- Takes the drive of a robot's turning axis from a motor pinion to the hollow input sleeve of a reducer.
- Datum: the sleeve's end face, z = 0, z away from the reducer.
- Sleeve: Ø150 outside, Ø106 bore, six M8 threads 20 deep on Ø128.
- Pinion: module 3, 32 teeth, 20°, 180 mm off the axis, z = −2 to 32. The ratio is 2.75.
- A fixed Ø100 cable tube passes through the middle.
- Housing: radius 144, ceiling at z = 35.
- Pinion torque 75 N m at the peak; this part turns at up to 1,100 rpm, both ways, in grease.
- Little play is wanted, for the arm is long.
- 1,500 a year.

The centres and the pinion fix 88 teeth of module 3. At the peak the wheel carries 75 x 2.75 = 206 N m, so 206 / 0.132 = 1,560 N on its teeth. They reverse all day, so the gear is 16MnCr5, turned, hobbed and case-hardened, with flanks ground afterwards to remove the distortion. Backlash with the pinion is 0.24 mm.

The face is 30 mm wide and lies inside the pinion's 34, so small height errors do not shorten the contact.

A skirt 6 mm deep fits over the sleeve's Ø150 and centres the gear; the screws only clamp. The Ø106 bore leaves 3 mm round the cable tube.

The M8 heads are sunk 9 mm. On the surface they would stand 8 mm high, and the ceiling is only 5 mm above the gear.

The model, in CadQuery:

```python
"""Centre gear. Here z = 0 is the skirt's open end; the sleeve's end face, the brief's datum, lies at z = 6."""

import math
import cadquery as cq

CLEARANCE = 9  # ISO 273, M8
COUNTERBORE = 15
LEAD_IN = 0.8  # chamfer on turned edges
BACKLASH = 0.08

SLEEVE_OUTSIDE, SLEEVE_BORE = 150, 106  # the hollow input
SKIRT = 170
MODULE, TEETH, LOW, HIGH = 3, 88, 6, 36
TIP = MODULE * (TEETH + 2)


def polar(radius, angle):
    return radius * math.cos(math.radians(angle)), radius * math.sin(math.radians(angle))


def flank(module, teeth, backlash=BACKLASH):
    """Points (radius, half the tooth's angle) up an involute of 20 degrees, from the root to the tip."""
    pitch, pressure = module * teeth / 2, math.radians(20)
    base, root = pitch * math.cos(pressure), pitch - 1.25 * module
    involute = lambda a: math.tan(a) - a
    half = lambda r: math.degrees((math.pi - backlash) * module / 4 / pitch + involute(pressure) - involute(math.acos(base / r)))
    radii = [root + (pitch + module - root) * (k / 4) ** 1.4 for k in range(5)]
    return [(r, half(r)) for r in radii]


def tooth_gaps():
    """What the hob takes out; a tooth stands on +x."""
    points, step = flank(MODULE, TEETH), 360 / TEETH
    right = [polar(r, half) for r, half in points]
    left = [polar(r, step - half) for r, half in points]
    gap = (
        cq.Workplane("XY", origin=(0, 0, LOW))
        .moveTo(*right[0])
        .spline(right[1:], includeCurrent=True)
        .lineTo(*polar(TIP / 2 + 1, step / 2))
        .lineTo(*left[-1])
        .spline(left[-2::-1], includeCurrent=True)
        .close()
        .extrude(HIGH - LOW)
        .val()
    )
    return cq.Compound.makeCompound([gap.rotate((0, 0, 0), (0, 0, 1), k * step) for k in range(TEETH)])


skirt = (
    cq.Workplane("XY")
    .circle(SKIRT / 2)
    .circle(SLEEVE_OUTSIDE / 2)
    .extrude(LOW)
    .faces("<Z")
    .edges()
    .chamfer(LEAD_IN)
)

result = (
    cq.Workplane("XY", origin=(0, 0, LOW))
    .circle(TIP / 2)
    .circle(SLEEVE_BORE / 2)
    .extrude(HIGH - LOW)
    .edges("%CIRCLE")
    .chamfer(LEAD_IN)
    .union(skirt)
    .cut(tooth_gaps())
    .faces(">Z")
    .workplane(origin=(0, 0, HIGH))
    .polarArray(64, 0, 360, 6)
    .cboreHole(CLEARANCE, COUNTERBORE, 9)
)
```
